This plate carries a wheel's gear reducer and motor on a vehicle frame, and the whole unit must slide out sideways. The datum is the wheel axis and the plane of two machined uprights. These stand 78 mm either side of the axis, with M10 threads 28 mm above and below it, and an 8 mm dowel at axis height that stands out 12 mm. A ledge on each upright lies 44 mm below the axis. The reducer's flange lies in the same plane. Its 94 mm pilot points outward, with six M6 threads on a 112 mm circle, the first at axis height. The wheel's rim turns 23 mm outside the plane; a 130 mm recess in the wheel leaves room round the pilot. The wheel bears 3 kN, 47 mm outside the plane, and drives with up to 110 N·m. We build 3,000 a year, two per vehicle.

The load tips the plate with 3 kN x 47 mm = 141 N·m. Over the 56 mm between the screw rows that is 2.5 kN, light work for two M10. Stiffness and metal under the sunk screw heads matter more, so I use 20 mm 6061-T6, which leaves 3 mm to the turning rim. The M10 heads would foul the rim, so they sink 10.5 mm into counterbores. The M6 heads can stand proud inside the wheel's recess.

One dowel enters a close hole and the other a slot 11 mm long, so errors in the two pitches don't jam the plate. The outline is 182 x 120 mm, cut back at the sides to pass 0.5 mm over the ledges.

A laser cuts the outline and a rough bore. One milling set-up, from the inner face, then cuts pilot, holes and slot with their lead-ins, which keeps the wheel true to the dowels. The plate is then turned over for the counterbores.

The model, in build123d:

```python
"""Drive plate."""

from functools import cache
from math import cos, radians, sin
from build123d import *

SIDES = (1, -1)  # signs, for both sides of an axis
UP, DOWN = (0, 0, 1), (0, 0, -1)
CLEARANCE = {3: 3.4, 4: 4.5, 5: 5.5, 6: 6.6, 8: 9, 10: 11}
LEAD_IN = 0.5
SEAM = 0.5
AXLE_Z = WHEEL_R = 90
UPRIGHT_Y = 78
UPRIGHT_LEDGE_Z = 46
DRIVE_PLATE_T = 20
DRIVE_PLATE_SIZE = (182, 120)
DRIVE_BOLT_RISE = 28
DRIVE_PLATE_SINK = 10.5
DOWEL_D = 8
HUB_PILOT_D = 94
HUB_FLANGE_R = 56
DOWEL_SLOT_L = 11


def polar(r, angle, centre=(0, 0)):
    return (centre[0] + r * cos(radians(angle)), centre[1] + r * sin(radians(angle)))


def circle_of(r, count, start=0, centre=(0, 0)):
    return [polar(r, start + 360 * k / count, centre) for k in range(count)]


def corners(centre, half):
    return [(centre[0] + a * half[0], centre[1] + b * half[1]) for a in SIDES for b in SIDES]


DRIVE_BOLTS = corners((0, 0), (UPRIGHT_Y, DRIVE_BOLT_RISE))


def on(point, way=UP, across=None):
    """A place whose z points along way."""
    return Location(Plane(point, x_dir=across, z_dir=way))


def mirrored(points):
    return [*points, *((-x, y) for x, y in reversed(points))]


def outline(points, radius=0, plane=Plane.XY):
    """A polygon with round corners."""
    with BuildSketch(plane) as sketch:
        with BuildLine():
            FilletPolyline(*points, radius=radius, close=True) if radius else Polyline(*points, close=True)
        make_face()
    return sketch.sketch


@cache
def hole(d, depth, sink=0, counterbore=None, blind=False):
    """A hole down from z = 0, with a countersink's diameter or a counterbore's (diameter, depth); a blind one ends in the drill's point."""
    r = d / 2
    mouth = [(sink / 2, 0), (r, r - sink / 2)] if sink else [(r, 0)]
    if counterbore:
        mouth = [(counterbore[0] / 2, 0), (counterbore[0] / 2, -counterbore[1]), (r, -counterbore[1])]
    return Solid.revolve(outline([(0, 0), *mouth, (r, -depth), (0, -depth - 0.6 * r * blind)], plane=Plane.XZ).face(), 360, Axis.Z)


def drill(places, d, depth, **mouth):
    add([hole(d, depth, **mouth).moved(place) for place in places], mode=Mode.SUBTRACT)


def fitted_bore(places, d, depth, **more):
    """A bore that takes a pin, bush or pilot, with its lead-in."""
    drill(places, d, depth, sink=d + 2 * LEAD_IN, **more)


def at_height(points, z, way=UP):
    return [on((*p, z), way) for p in points]


HUB_BOLTS = circle_of(HUB_FLANGE_R, 6)
DRIVE_DOWELS = [(s * UPRIGHT_Y, 0) for s in SIDES]
DOWEL_SLIP_D = DOWEL_D + 0.03


def drive_plate_outline():
    (w, h), ledge = DRIVE_PLATE_SIZE, UPRIGHT_LEDGE_Z + SEAM - AXLE_Z
    return outline(mirrored([(40, -h / 2), (62, ledge), (w / 2, ledge), (w / 2, -ledge), (40, h / 2)]), 6)


def drive_plate_slot(grow=0):
    """One dowel places the plate by a hole; the other clocks it by this slot, which takes up the errors of both pitches."""
    with BuildSketch() as sketch:
        with Locations(DRIVE_DOWELS[1]):
            SlotOverall(DOWEL_SLOT_L + 2 * grow, DOWEL_SLIP_D + 2 * grow)
    return sketch.sketch


with BuildPart() as part:
    extrude(drive_plate_outline(), DRIVE_PLATE_T, dir=UP)
    fitted_bore(at_height([(0, 0)], 0, DOWN), HUB_PILOT_D, DRIVE_PLATE_T)
    drill(at_height(HUB_BOLTS, DRIVE_PLATE_T), CLEARANCE[6], DRIVE_PLATE_T)
    drill(at_height(DRIVE_BOLTS, DRIVE_PLATE_T), CLEARANCE[10], DRIVE_PLATE_T, counterbore=(18, DRIVE_PLATE_SINK))
    fitted_bore(at_height(DRIVE_DOWELS[:1], 0, DOWN), DOWEL_SLIP_D, DRIVE_PLATE_T)
    extrude(drive_plate_slot(), DRIVE_PLATE_T, dir=UP, mode=Mode.SUBTRACT)
    extrude(drive_plate_slot(LEAD_IN), LEAD_IN, dir=UP, taper=45, mode=Mode.SUBTRACT)

result = part.part
```
